A robot's tool turns in a ball bearing set into the top of a small platform. Something must keep the bearing's outer ring down in its seat; a lip below already takes the downward load, so only about 150 N of upward thrust remains.

Datum is the outer ring's top face, which stands 0.3 mm above the platform. That ring is 37 mm outside and 34 mm inside; the inner ring, up to 30 mm, turns and must stay free. A fork, 36 mm in diameter, turns above, with its underside 2.5 mm over the datum. The platform is flat out to 56 mm and has three M3 threads on a 44 mm circle, 120° apart. Weight on the platform costs speed. Damp cleaning. We need 150 a year.

Only 150 N has to be held, in very little height, so a flat ring cut by laser from 2 mm 304 sheet does it. Nothing is machined afterwards.

Thickness follows from the fork: 2 mm leaves 0.5 mm under it. The bore is 34 mm, which covers the whole face of the outer ring and stays 2 mm clear of the inner one.

Three 3.4 mm holes lie on the 44 mm circle. The 52 mm outside leaves 2.3 mm of metal beyond each hole and stays on the platform's flat. Button heads, 5.7 mm wide, begin 19.1 mm from the axis, so the fork's 18 mm radius passes them.

The outer ring stands 0.3 mm proud, so the screws press the retainer on the bearing before it can touch the platform.

The model, in build123d:

```python
"""Bearing retainer."""

import math
from build123d import *

LEGS = (60, 180, 300)
CLEARANCE = {3: 3.4, 4: 4.5, 5: 5.5, 6: 6.6, 8: 9}
RETAINER_D, RETAINER_BORE, RETAINER_T, RETAINER_CIRCLE, RETAINER_M = 52, 34, 2, 44, 3


def turned(x, y, angle):
    c, s = math.cos(math.radians(angle)), math.sin(math.radians(angle))
    return x * c - y * s, x * s + y * c


def circle_of(diameter, angles):
    return [turned(diameter / 2, 0, a) for a in angles]


def spun(points):
    """A solid of revolution about z from its half section (r, z)."""
    with BuildPart(mode=Mode.PRIVATE) as solid:
        with BuildSketch(Plane.XZ) as section:
            Polygon(*points, align=None)
        revolve(section.sketch, Axis.Z)
    return solid.part


def ring(bore, outer, z0, z1):
    return spun([(bore / 2, z0), (outer / 2, z0), (outer / 2, z1), (bore / 2, z1)])


CORNERS = [leg + 60 for leg in LEGS]
RETAINER_SCREWS_AT = circle_of(RETAINER_CIRCLE, CORNERS)

with BuildPart() as retainer:
    add(ring(RETAINER_BORE, RETAINER_D, 0, RETAINER_T))
    with Locations(*RETAINER_SCREWS_AT):
        Hole(CLEARANCE[RETAINER_M] / 2)

result = retainer.part
```
